A bright face piece finishes the front of a toy quadcopter and holds two infrared sensors that look forward. Taking x from the centre plane, y rearward and z from the ground, in mm, its back meets the upper shell at y −77.9 at z 35.5, leaning back to −73.2 at z 48.5 and sweeping back 0.2 per mm beyond x 11; below it lies the lower shell's nose, z 33.2 in the middle and rising to 35.7 at x 26.2. The sensors come in sleeves of 5.2 mm diameter at x ±20.8, z 41.3, with their front ends at y −75.6, and need an open view. It should continue the shells' outline and stand no more than 1 mm ahead of the nose at y −83.2; it carries only knocks, and 200,000 are wanted a year.

As a separate piece it can be sprayed silver without masking the body. ABS moulds crisply and takes paint and glue, so I mould it, drawn forward off its back face, and glue it to the shell with a 0.05 mm seam.

Two ears carry the sensors, and a low bridge over the nose joins them, so both are placed in one go. Each ear's face falls back outward and upward, within the nose's reach.

The sensor holes are 5.3 mm where the sleeves sit and flare to about 5.7 mm at the ear's face, which keeps the rim out of the view. Each sleeve has 0.1 mm of play in its hole, so I glue it in. Its seat is 1.7 mm long on the axis, but only 0.6 mm at the lower inner side, as the back face slants; behind that the sleeve stands free.

The ears are thickest at their feet. A pocket from behind cores them there, which limits sink marks under the paint.

The model, in FreeCAD:

```python
"""Nose trim."""

import math
import FreeCAD as App
import Part
from FreeCAD import Vector

DRAFT = 0.7  # upright walls lean
LEAN = math.tan(math.radians(DRAFT))
SEAM = 0.05
SPINE = [(-90, 11.8, 30.7), (-78, 12, 36.3), (-66, 12.3, 39.2), (-50, 12.8, 41.1), (-30, 13.5, 42.1), (-10, 13.9, 42.1), (12, 14.3, 41.1), (34, 14.6, 39), (46, 14.7, 37.5)]
CROWN, BEVEL = 0.35, 3.8
WAIST = 17.5
FRONT_PART, REAR_PART = 28, 10.5  # heights of the seam between the shells
SHOULDER = [(-88, 11.7, 32, 20.4, 44.4, 25.1, 35.5), (-74, 11.9, 36.5, 20.7, 45.8, 26.4, 37), (-59, 12.3, 39.3, 21, 46, 27.5, 37.5),
            (-44, 12.7, 40.6, 21.2, 45.2, 28, 37.5), (-30, 13.2, 41, 21.4, 43.3, 28, 37.1), (-16, 13.6, 39.5, 21.5, 40.4, 27.7, 36.5)]
NOSE_Y = -83.2
NOSE_HALF = 16.2
NOSE_TOP = 33.2
NOSE_CORNER = (26.2, -76.9, 35.7)
EAR_SWEEP, EAR_RAKE = 0.5, 0.47  # how far an ear's face falls back per mm outward and upward
TRIM_SEAM = [(-5, -78.6), (35.5, -77.9), (48.5, -73.2)]  # z and y of the seam over the spine
SEAM_HALF, SEAM_SWEEP = 11, 0.2
TRIM_POCKET = [(13.4, 34.3), (18.4, 34.8), (16.6, 37)]
EYE_X, EYE_Z, EYE_Y = 20.8, 41.3, -75.6
SLEEVE_D = 5.2
EYE_MOUTH = 7.6


def polygon(points):
    """A flat face with the given corners."""
    corners = [Vector(*p) for p in points]
    return Part.Face(Part.makePolygon(corners + corners[:1]))


def stack(*rings):
    """A solid with flat faces through rings of corners."""
    faces = [polygon(rings[0]), polygon(rings[-1])]
    for a, b in zip(rings, rings[1:]):
        faces += [polygon([a[k - 1], a[k], b[k], b[k - 1]]) for k in range(len(a))]
    return Part.makeSolid(Part.Shell(faces))


def inset(points, by):
    """A polygon with each side moved inward."""
    sides = list(zip(points, points[1:] + points[:1]))
    turn = math.copysign(1, sum(a[0] * b[1] - b[0] * a[1] for a, b in sides))
    normals = [Vector(a[1] - b[1], b[0] - a[0], 0).normalize() * turn for a, b in sides]
    moved = [Vector(p[0], p[1], 0) + (m + n) * (by / (1 + m.dot(n))) for p, m, n in zip(points, normals[-1:] + normals, normals)]
    return [(p.x, p.y) for p in moved]


def mirrored(half):
    """A whole outline from its half at +x."""
    return half + [(-p[0], *p[1:]) for p in half[::-1]]


def both(*solids):
    return [s for solid in solids for s in (solid, solid.mirror(Vector(0, 0, 0), Vector(1, 0, 0)))]


def lines(corners):
    return [Part.LineSegment(a, b).toShape() for a, b in zip(corners, corners[1:])]


def bezier(*poles):
    curve = Part.BezierCurve()
    curve.setPoles(list(poles))
    return curve.toShape()


def flank(z):
    """Half width of the waist, which leans in from the seam both ways."""
    return WAIST - abs(z - REAR_PART) * LEAN


def hull():
    sections = []
    for y, half, z in SPINE:
        edge, knee, foot = (half, y, z), (flank(z - BEVEL), y, z - BEVEL), (WAIST + 7 * LEAN, y, REAR_PART - 7)
        corners = [Vector(*p) for p in mirrored([edge, knee, foot])]
        crown = Part.Arc(corners[-1], Vector(0, y, z + CROWN), corners[0]).toShape()
        sections.append(Part.Wire([crown] + lines(corners)))
    return Part.makeLoft(sections, True, False, False, 8)


def shoulder():
    sections = []
    for y, xv, zv, xc, zc, half, zs in SHOULDER:
        valley, crest = Vector(xv, y, zv), Vector(xc, y, zc)
        side, foot = Vector(half - (zs - FRONT_PART) * 2 * LEAN, y, zs), Vector(half + 2 * LEAN * 4, y, FRONT_PART - 4)
        rise, fall = crest - valley, side - crest
        inner = bezier(valley, valley + Vector(0.4 * rise.x, 0, 0.35 * rise.z), crest - Vector(0.5 * rise.x, 0, 0), crest)
        outer = bezier(crest, crest + Vector(0.65 * fall.x, 0, 0), side + (side - foot).normalize() * (-0.6 * fall.z), side)
        sections.append(Part.Wire([inner, outer] + lines([side, foot, Vector(xv - 1, y, foot.z), valley])))
    return Part.makeLoft(sections, True, False, False, 8)


def behind_seam(back):
    """All that lies behind the trim's seam."""
    rings = []
    for z, y in TRIM_SEAM:
        outline = mirrored([(SEAM_HALF, y + back), (40, y + back + SEAM_SWEEP * (40 - SEAM_HALF)), (40, 60)])
        rings.append([(u, v, z) for u, v in outline])
    return stack(*rings)


def nose_top(lift):
    """All that lies under the trim."""
    x, _, z = NOSE_CORNER
    slope = (z - NOSE_TOP) / (x - NOSE_HALF)
    fall = 1.5 * LEAN
    outline = mirrored([(NOSE_HALF, NOSE_TOP), (36, NOSE_TOP + slope * (36 - NOSE_HALF)), (36, 0)])
    profile = polygon([(u, -110, w + lift + (NOSE_Y + 110) * fall) for u, w in outline])
    return profile.extrude(Vector(0, 40, -40 * fall))


def eye_holes():
    throat, mouth = EYE_Y - 0.1, EYE_Y - 8
    r = (SLEEVE_D + 0.1) / 2
    forward = Vector(0, -1, 0)
    return both(Part.makeCylinder(r, -68 - throat, Vector(EYE_X, -68, EYE_Z), forward),
                Part.makeCone(r, EYE_MOUTH / 2, throat - mouth, Vector(EYE_X, throat, EYE_Z), forward))


def trim_pockets():
    """The thick foot of each ear is cored out from behind."""
    back = TRIM_SEAM[1][1] + 3
    return both(stack(*[[(x, y, z) for x, z in inset(TRIM_POCKET, (back - y) * LEAN)] for y in (back, NOSE_Y + 2.9)]))


def face(x, z):
    return NOSE_Y + EAR_SWEEP * (x - NOSE_HALF) + EAR_RAKE * (z - NOSE_TOP)


ear = polygon([(0, face(0, 25), 25), (32, face(32, 25), 25), (32, -110, 25), (0, -110, 25)]).extrude(Vector(0, 27 * EAR_RAKE, 27))

trim = hull().fuse(both(shoulder()))
trim = trim.common(Part.makeBox(70, -68 - NOSE_Y, 24, Vector(-35, NOSE_Y, 28)))
trim = trim.cut([behind_seam(-SEAM), nose_top(SEAM), *both(ear), *eye_holes(), *trim_pockets()])

result = trim.removeSplitter()
Part.show(result)
```
